A suspension beam of 20 mm aluminium swings a few degrees on a fixed 25 mm pin. Your piece carries the pin's two bushes in the beam. Datum: the beam's outer face, outward positive.

The beam has a 44 mm bore and round it four M8 threads on a circle of 60. It is 78 high there. The lugs that hold the pin have their inner faces at -43 and +29. The bushes are flanged bronze, 25 x 32 x 20, with flanges of 39 x 3.5; each flange runs against a lug and wants 0.5 of end play.

The pin brings up to 5.2 kN across its axis. The wheel's side push and the offset wheels add a tilting moment of up to 280 N m. The hall is dry, the motion slow and endless. 400 pieces a year.

The tilting moment decides the length. Bushes inside the 20 mm beam would sit almost together, so the hub reaches out on both sides, from -39 to +25. That fills the 72 between the lugs, less two flanges and their play. The bushes' middles are then 51 apart. The worse one carries 5.2/2 + 0.28/0.051 = 8.1 kN, or 16 MPa on 25 x 20.

All its working faces are round about one axis, so it is turned from bar. Free-cutting steel 11SMnPb30 suits that, and the bronze does the sliding. Both bush seats, 32 across, and the 43.97 pilot are cut in one holding, so the bushes line up with each other and with the beam's bore. The wall between them is 6.

A flange of 76 x 8 lies on the beam's outer face, with four 9 mm holes for the M8 threads. Chamfers of 0.8 lead the bushes in. Blackening is enough in a dry hall.

The model, in OpenSCAD:

```openscad
// Pivot hub. Sets the two bushes far apart, against the wheel's side push. z = 0 is the carrier's outer face

$fn = 96;

RIB_T = 8;
STRINGER_X = 304;
LUG_X = 384;
CARRIER_X = 331;
CARRIER_T = 20;
BUSH_D = 32;
BUSH_FLANGE = [39, 3.5];
END_PLAY = 0.5;
PIVOT_HUB_D = 44;
PIVOT_FLANGE = [76, 8];
PIVOT_PCD = 60;
CLEAR_8 = 9;  // ISO 273, medium
CHAMFER = 0.8;
eps = 0.01;

CARRIER_FACE = CARRIER_X + CARRIER_T;
HUB_ENDS = [
    STRINGER_X + RIB_T / 2 + END_PLAY + BUSH_FLANGE[1] - CARRIER_FACE,
    LUG_X - RIB_T / 2 - END_PLAY - BUSH_FLANGE[1] - CARRIER_FACE
];

module drill(d, z0, z1) {
    translate([0, 0, z0 - eps])
        cylinder(d = d, h = z1 - z0 + 2 * eps);
}

// Half section of the tube, with both rims chamfered at each end.
module tube_profile(r_in, r_out, z0, z1, c) {
    polygon([
        [r_in + c, z0],
        [r_out - c, z0],
        [r_out, z0 + c],
        [r_out, z1 - c],
        [r_out - c, z1],
        [r_in + c, z1],
        [r_in, z1 - c],
        [r_in, z0 + c]
    ]);
}

module hub() {
    difference() {
        rotate_extrude() {
            tube_profile(BUSH_D / 2, (PIVOT_HUB_D - 0.03) / 2, HUB_ENDS[0], HUB_ENDS[1], CHAMFER);
            translate([BUSH_D / 2 + CHAMFER, 0])
                square([PIVOT_FLANGE[0] / 2 - BUSH_D / 2 - CHAMFER, PIVOT_FLANGE[1]]);
        }
        for (a = [45 : 90 : 315])
            rotate([0, 0, a])
                translate([PIVOT_PCD / 2, 0, 0])
                    drill(CLEAR_8, 0, PIVOT_FLANGE[1]);
    }
}

hub();
```
